Right half of a toy robot's gearbox; a left half meets it on the middle plane. Positions are (aft, up) from the axle, depths from that plane, in mm.
- Seam outline: −22.3 to 34 aft, −8.5 to 57.5 up; front at −17.3 above 22.7.
- Axle: journal 7, collar at depth 12.5, wheel hub from 22.5.
- Gear pin: 2 across, at (18.9, 14.8), ending at depth 5.5; gear face at 2.
- Motor: shaft down, 5.7 aft, front face 25.5 up; can 20.1, flats 15.1, length 25; end bosses 6.15 × 1.7 and 9.9 × 2.3. Thrust 9 N.
- Left half: dowels 4.6 × 1.2 at (−9.5, 31.5), (25, 48.5), (25, 0.5), screws 2.2 × 8; its gear bulge, radius 23.5, needs closing.
- Eyelets: 4 across, on the seam, 27 and 38 up the back.
- Body panel: at depth 19.5, 2 thick, axle hole 11; snap pins, neck 4.6 × 1.6, at (2, 46.5), (27, 11.5).
- 50,000 yearly.

The shell has to hold axle, gear pin and motor in line, so one ABS moulding carries all three seats. Walls are 1.3 mm with 1 degree of draft.

The axle runs in a boss 9.3 mm long, with a bore of 7.2 mm at its outer end that opens inward with the draft. The boss passes through the panel and ends at depth 22, 0.5 mm short of the wheel hub.

Ribs grip the motor's two end bosses with 0.05 mm of nip, and a third, cut to the can's flats, stops it turning. The 9 N thrust goes into the front rib, which a gusset backs, or, the other way, into two ribs under the roof.

Screw heads sit in deep wells on floors 1.8 mm thick, which leaves 6.2 mm of each screw for the left half. A 1.3 mm lip closes the bulge. Around the snap pins the wall thickens to 1.5 mm to suit their necks.

The part in CadQuery (millimetres):

```python
"""Right shell. X is aft and Y up from the axle; Z = 0 is the middle plane, and in the finished part depths run toward -Z."""

import cadquery as cq
from math import cos, radians, sin, sqrt, tan

WALL = 1.5  # around the snap pins; elsewhere it is SHELL_WALL
RIB = 1.2  # at its root
DRAFT, RIB_DRAFT, BOSS_DRAFT = 1, 0.55, 0.7  # degrees
LEAD_IN = 0.3
WHEEL_R = 31.5
BODY_X = 19.5  # inner face of a body side
END_PLAY = 0.4
SOCKET_D = 4.7
PIVOT_D = 8.5
FRONT = -22.3
HOUSING_PINS = [(2, 78), (27, 43)]
BEARING_D = 7.2
THRUST_X = 12.5
SPUR_M = 0.8
PINION_Z = 12
GEAR_Z = 48
WORM_M, WORM_WHEEL_Z, WORM_D = 0.8, 24, 7.2  # the teeth bear 1 N m at a wheel
WORM_WHEEL_W = 4
PINION_END = 11
GEAR_PIN_L = 20
GEAR_PIN_HOLE = 2.05
GEAR_PIN_ANGLE = 38  # seen from the axle
SPUR_CENTRES = SPUR_M * (PINION_Z + GEAR_Z) / 2
WORM_WHEEL_R = WORM_M * WORM_WHEEL_Z / 2
GEAR_PIN = (SPUR_CENTRES * cos(radians(GEAR_PIN_ANGLE)), SPUR_CENTRES * sin(radians(GEAR_PIN_ANGLE)))
GEAR_PIN_X = (PINION_END - WORM_WHEEL_W / 2 - GEAR_PIN_L) / 2
MOTOR_D, MOTOR_FLATS, MOTOR_L = 20.1, 15.1, 25  # as type FA-130
MOTOR_NOSE_D = 6.15
MOTOR_BELL_D = 9.9
MOTOR_BELL_L = 2.3
MOTOR_SADDLE = 12
MOTOR_LIFT = 10.7  # the motor's face over the gear pin
NIP = 0.05  # the shells' screws close their seats this much on the motor's two bosses and on the eyelets
NOSE_RIB_W, GUSSET_L, GUSSET_END = 11, 4.5, 5.5
MOTOR_AT = (GEAR_PIN[0] - WORM_WHEEL_R - WORM_D / 2, GEAR_PIN[1] + MOTOR_LIFT)  # its front face, from the axle
HOUSING_FOOT, HOUSING_STEP, HOUSING_TOP, HOUSING_BROW = -8.5, 22.7, 57.5, -17.3
HOUSING_BACK, SHELL_WALL = 34, 1.3
BULGE_R = 23.5
BEARING_BOSS_D, BEARING_BOSS_X = 10.4, 22
SCREWS = [(-9.5, 31.5), (25, 48.5), (25, 0.5)]
SCREW_HOLE = 2.5
BOSS_D, BOSS_CORE_D, WELL_D, WELL_BOSS_D, SPIGOT_L, WELL_FLOOR = 4.8, 2.4, 4.8, 7.2, 1.2, 1.8
TERMINALS = (27, 38)  # heights in the back wall
EYELET_D = 4


def outline(corners):
    """A face from its corners (x, y, radius)."""
    points = [c[:2] for c in corners]
    sketch = cq.Sketch().polygon(points + points[:1])
    for x, y, radius in corners:
        sketch = sketch.vertices(cq.selectors.NearestToPointSelector((x, y, 0))).fillet(radius).reset()
    return sketch


def turned(points):
    """A solid of revolution about Z from its section (radius, z)."""
    return cq.Workplane("XZ").polyline(points).close().revolve(360, (0, 0, 0), (0, 1, 0))


def peg(at, diameter, start, end, draft=BOSS_DRAFT):
    """A boss or a core pin along Z that has this diameter at start and thins toward end."""
    tip = diameter / 2 - abs(end - start) * tan(radians(draft))
    return turned([(0, start), (diameter / 2, start), (tip, end), (0, end)]).translate((*at, 0))


def rib(x0, x1, y0, y1, start, end, draft=RIB_DRAFT):
    """A rib or a core blade along Z that has these sizes at start and thins toward end."""
    less = 2 * abs(end - start) * tan(radians(draft))
    width, height = abs(x1 - x0), abs(y1 - y0)
    return (
        cq.Workplane("XY", origin=((x0 + x1) / 2, (y0 + y1) / 2, start))
        .rect(width, height)
        .workplane(offset=end - start)
        .rect(width - less, height - less)
        .loft(ruled=True)
    )


def socket(at, face):
    """The hole that a pin snaps into, through a wall whose outside lies at Z = face."""
    r = SOCKET_D / 2
    return turned(
        [(0, 0.2), (r + LEAD_IN + 0.2, 0.2), (r, -LEAD_IN), (r, -WALL - 0.3), (0, -WALL - 0.3)]
    ).translate((*at, face))


def housing_outline(inset):
    outside, inside = max(1.6 - inset, 0.9), 0.6 + inset
    return outline([
        (FRONT + inset, HOUSING_FOOT + inset, outside), (HOUSING_BACK - inset, HOUSING_FOOT + inset, outside), (HOUSING_BACK - inset, HOUSING_TOP - inset, outside),
        (HOUSING_BROW + inset, HOUSING_TOP - inset, outside), (HOUSING_BROW + inset, HOUSING_STEP - inset, inside), (FRONT + inset, HOUSING_STEP - inset, outside),
    ])


def housing_block(inset):
    """Half of the housing, less this much all round."""
    return (
        cq.Workplane("XY")
        .placeSketch(housing_outline(inset))
        .extrude(BODY_X - inset, taper=DRAFT)
        .faces(">Z")
        .edges()
        .fillet(max(1 - inset, 0.4))
    )


# Z = 0 is the seam, and depth runs toward +Z; the right shell is mirrored at the end
floor = BODY_X - SHELL_WALL
motor_x, motor_y = MOTOR_AT

# The bulge under it covers the axle gear
bulge = (
    cq.Workplane("XY")
    .moveTo(FRONT, 0)
    .lineTo(FRONT, -sqrt(BULGE_R**2 - FRONT**2))
    .threePointArc((0, -BULGE_R), (BULGE_R, 0))
    .close()
    .extrude(SHELL_WALL, taper=DRAFT)
)
part = housing_block(0).union(bulge).cut(housing_block(SHELL_WALL))

# the axle's bearing
r = BEARING_D / 2
thrust = THRUST_X + END_PLAY / 2
mouth = r + (BEARING_BOSS_X - thrust) * tan(radians(BOSS_DRAFT))
part = (
    part.union(peg((0, 0), BEARING_BOSS_D, floor, thrust))
    .union(turned([(0, floor), (BEARING_BOSS_D / 2, floor), (BEARING_BOSS_D / 2, BEARING_BOSS_X - 0.4), (BEARING_BOSS_D / 2 - 0.4, BEARING_BOSS_X), (0, BEARING_BOSS_X)]))
    .cut(turned([(0, thrust), (mouth + LEAD_IN, thrust), (mouth, thrust + LEAD_IN), (r, BEARING_BOSS_X), (0, BEARING_BOSS_X)]))
)

# the gear pin's boss
pin_boss_end, pin_end = (WORM_WHEEL_W + END_PLAY) / 2, -GEAR_PIN_X
r = GEAR_PIN_HOLE / 2
pin_hole = turned([(0, pin_boss_end), (r + LEAD_IN, pin_boss_end), (r, pin_boss_end + LEAD_IN), (r, pin_end), (0, pin_end)])
part = (
    part.union(peg(GEAR_PIN, BOSS_D + 0.4, floor, pin_boss_end))
    .cut(pin_hole.translate((*GEAR_PIN, 0)))
    .cut(peg(GEAR_PIN, BOSS_CORE_D + 0.2, BODY_X, pin_end + RIB))
)

# the motor's cradle: two ribs nip its nose and its end boss, one keeps the can from turning, and two under the roof stop its end beside the shaft
end = motor_y + MOTOR_L + MOTOR_BELL_L + 0.05
part = (
    part.union(rib(motor_x - NOSE_RIB_W / 2, motor_x + NOSE_RIB_W / 2, motor_y - RIB + 0.05, motor_y + 0.05, floor, 0))
    .union(rib(motor_x - RIB / 2, motor_x + RIB / 2, motor_y - GUSSET_L, motor_y - RIB / 2, floor, GUSSET_END))  # a gusset against the worm's thrust
    .union(rib(motor_x - MOTOR_D / 2 - 2, motor_x + MOTOR_D / 2 + 2, motor_y + MOTOR_SADDLE, motor_y + MOTOR_SADDLE + RIB, floor, 0))
    .union(rib(motor_x - MOTOR_BELL_D / 2 - 2.5, motor_x + MOTOR_BELL_D / 2 + 2.5, end - RIB - 0.3, end - 0.3, floor, 0))
)
for x in (motor_x - MOTOR_BELL_D / 3, motor_x + MOTOR_BELL_D / 3):
    part = part.union(rib(x - RIB / 2, x + RIB / 2, end - 0.8, HOUSING_TOP - SHELL_WALL / 2, floor, 0))

motor_face = cq.Workplane("XZ", origin=(motor_x, motor_y, 0))
bell = cq.Workplane("XZ", origin=(motor_x, end, 0)).circle((MOTOR_BELL_D - NIP) / 2).extrude(MOTOR_BELL_L)
can = (
    motor_face.circle(MOTOR_D / 2 + 0.1)
    .extrude(-MOTOR_L)
    .intersect(cq.Workplane("XZ", origin=(motor_x, motor_y, 0)).rect(MOTOR_D + 1, MOTOR_FLATS + 0.2).extrude(-MOTOR_L))
)
nose = (
    cq.Workplane("XZ", origin=(motor_x, motor_y, 0))
    .circle((MOTOR_NOSE_D - NIP) / 2)
    .extrude(1.5 * RIB, both=True)
)
part = part.cut(bell).cut(can).cut(nose)

for y, z in HOUSING_PINS:
    part = part.union(peg((y, z - WHEEL_R), PIVOT_D, floor, BODY_X - WALL))
    part = part.cut(socket((y, z - WHEEL_R), BODY_X))

terminal_holes = (
    cq.Workplane("YZ", origin=(HOUSING_BACK - 1.5 * WALL, 0, 0))
    .pushPoints([(height, 0) for height in TERMINALS])
    .circle((EYELET_D - NIP) / 2)
    .extrude(2 * WALL)
)
part = part.cut(terminal_holes)

for at in SCREWS:  # wells for the heads
    part = (
        part.union(peg(at, WELL_BOSS_D + 0.4, floor, 0))
        .cut(peg(at, WELL_D + 0.4, BODY_X, SPIGOT_L + WELL_FLOOR))
        .cut(peg(at, BOSS_D - 0.05, 0, SPIGOT_L, 0))
        .cut(peg(at, SCREW_HOLE, 0, floor, 0))
    )

result = part.mirror("XY")
```
